A lifting clamp's cross beam is a hollow section, 88 × 68 mm inside, closed at each end by a 5 mm plate. Through each plate passes a stub that does two jobs:

- It receives a plug-in accessory bar, 70 × 50 mm, to a depth of at least 100 mm. The beam is empty for 200 mm behind the plate.
- It carries a lashing eye on top, outside the beam. The eye is an upright plate, 8 mm thick, standing across the stub on a foot 66 mm wide. Its outer face is 25 mm from the end plate's outer face, and its hole is 34 mm above the foot.

In transport the eye may be pulled with 1.65 kN, the clamp's own weight. Rain and sand get in. Quantity: 400 a year.

The accessory bar and the beam's bore leave a narrow choice of section. An 80 × 60 × 3 mm hollow section has a 74 × 54 mm bore, so the bar slides in with 2 mm on each side, and there are 4 mm between the stub and the beam's walls. It only has to be sawn to length.

I make it 120 mm long: 25 mm outside to carry the lashing eye, 5 mm in the end plate and 90 mm inside the beam. That gives the bar its depth without a long overhang.

The corner radius is drawn as 4 mm, but a cold-formed section with a 3 mm wall has about 6 mm, so the top has a 68 mm flat. The eye's 66 mm foot fits on it with 1 mm to spare at each end, close to the side walls that take its load. Bending at the plate is small: 1.65 kN × 64 mm = 106 Nm, about 7 MPa. Both ends stay open, so the zinc bath reaches the inside. Rain can run through into the beam, where up to 7 mm of water would stand below the stub's bore. The stub cannot drain that, so I ask the beam's designer for a 10 mm drain hole in the beam's floor at each end, its centre 110 mm in from the end plate's inner face. The stub ends 20 mm short of that, so it leaves the hole clear.

CAD program (CadQuery, mm):

```python
"""Spine socket: the stub in the cross beam's end. Y runs along the beam and Z is up.

The origin is the middle of the stub, 35 mm inward from the end plate's outer face.
"""

import cadquery as cq

INSERT_L = 120
INSERT_W = 80
INSERT_H = 60
INSERT_WALL = 3
INSERT_R = 4
plane = "ZX"
w = INSERT_H
h = INSERT_W
wall = INSERT_WALL
r = INSERT_R
length = INSERT_L

bore = (
    cq.Workplane(plane)
    .box(w - 2 * wall, h - 2 * wall, length)
    .edges("|Y")
    .fillet(r - wall)
)
tube = cq.Workplane(plane).box(w, h, length).edges("|Y").fillet(r).cut(bore)

result = tube
```
